Job: piston and rod for the damper in a prosthetic hip.

The cylinder is a honed 14 mm bronze bore with oil ports in its wall, which the piston crosses at every step. From the damper's pivot axis, the bore's floor is at 8 mm, the gland's inner face at 30.5 and its outer face, where the wiper's lip runs, at 44. The rod leaves through a U-cup and wiper for a 6 mm rod. Outside, it joins an eye whose centre moves between 64.2 and 77.6 mm from the pivot. The eye has an M5 × 0.5 thread that starts 15 mm from its centre and is 7 mm deep.

Oil at up to 220 bar acts on the rod side, so the rod is pulled. The gland has to go on over the outer end without harm to its lips. A little leakage past the piston is acceptable. Quantity: 300 a year.

The pull is 126 mm² × 22 MPa = 2.8 kN. Rod and piston are turned in one piece from quenched and tempered 42CrMo4, so no joint between them can work loose. At the M5 thread the stress is 2770 / 16.1 = 172 MPa.

A soft piston ring would be cut by the ports. The piston is therefore bare steel, 6 mm long and ground 0.012 mm under the bore, and two shallow grooves spread the oil round it to keep it centred. The rod is ground and hard chromed for the seals.

From the eye's centre the piston spans 49 to 55 mm. That leaves about 2 mm to the gland with the rod out and about 1 mm to the floor with it in. The thread is smaller than the rod, and a 20 degree cone between them leads the seal lips on. A thimble covers the thread while the gland goes on. The cone begins 20.05 mm from the eye's centre, so with the rod in it stays 0.15 mm outside the wiper. There is thread enough for a lock nut against the eye, and a 0.8 mm fillet joins rod and piston.

The model, in CadQuery:

```python
"""Hip rod. z = 0 is at the end face of the eye's neck, 15 mm from the eye's centre, and z points toward the eye."""

import math
import cadquery as cq

ROD_LEAD = 20


def tan(angle):
    return math.tan(math.radians(angle))


def rod_end(r, d, pitch, thread):
    """Corners from a rod of radius r up the cone that leads its seals on, and over its smaller thread, which runs out a pitch short of the cone."""
    plain = thread[0] - pitch
    return [(r, plain - (r - d / 2) / tan(ROD_LEAD)), (d / 2, plain), (d / 2, thread[1] - 0.5), (d / 2 - 0.5, thread[1]), (0, thread[1])]


HD_PISTON = 14
HD_ROD = 6
HIP_ROD_L = 34
HIP_ROD_THREAD = (-3.2, 6)
HIP_THREAD_D = 5
HIP_ROD_PITCH = 0.5
HIP_PISTON_H = 6
HIP_ROD_R, HIP_PISTON_R, HIP_PISTON_Z = (HD_ROD - 0.02) / 2, (HD_PISTON - 0.012) / 2, -HIP_ROD_L - HIP_PISTON_H
HIP_PISTON_GROOVES = [corner for z in (HIP_PISTON_Z + 1.6, HIP_PISTON_Z + 3.5) for corner in ((HIP_PISTON_R, z), (6.6, z), (6.6, z + 0.5), (HIP_PISTON_R, z + 0.5))]
HIP_ROD = [(0, HIP_PISTON_Z), (6.6, HIP_PISTON_Z), (HIP_PISTON_R, HIP_PISTON_Z + 0.4), *HIP_PISTON_GROOVES, (HIP_PISTON_R, -HIP_ROD_L - 0.8), (6.2, -HIP_ROD_L), (HIP_ROD_R, -HIP_ROD_L),
           *rod_end(HIP_ROD_R, HIP_THREAD_D, HIP_ROD_PITCH, HIP_ROD_THREAD)]

# the rod's foot on the piston is rounded
foot = cq.selectors.BoxSelector((-4, -4, -HIP_ROD_L - 0.1), (4, 4, -HIP_ROD_L + 0.1), boundingbox=True)

result = (
    cq.Workplane("XZ")
    .polyline(HIP_ROD)
    .close()
    .revolve(360, (0, 0, 0), (0, 1, 0))
    .edges(foot)
    .fillet(0.8)
)
```
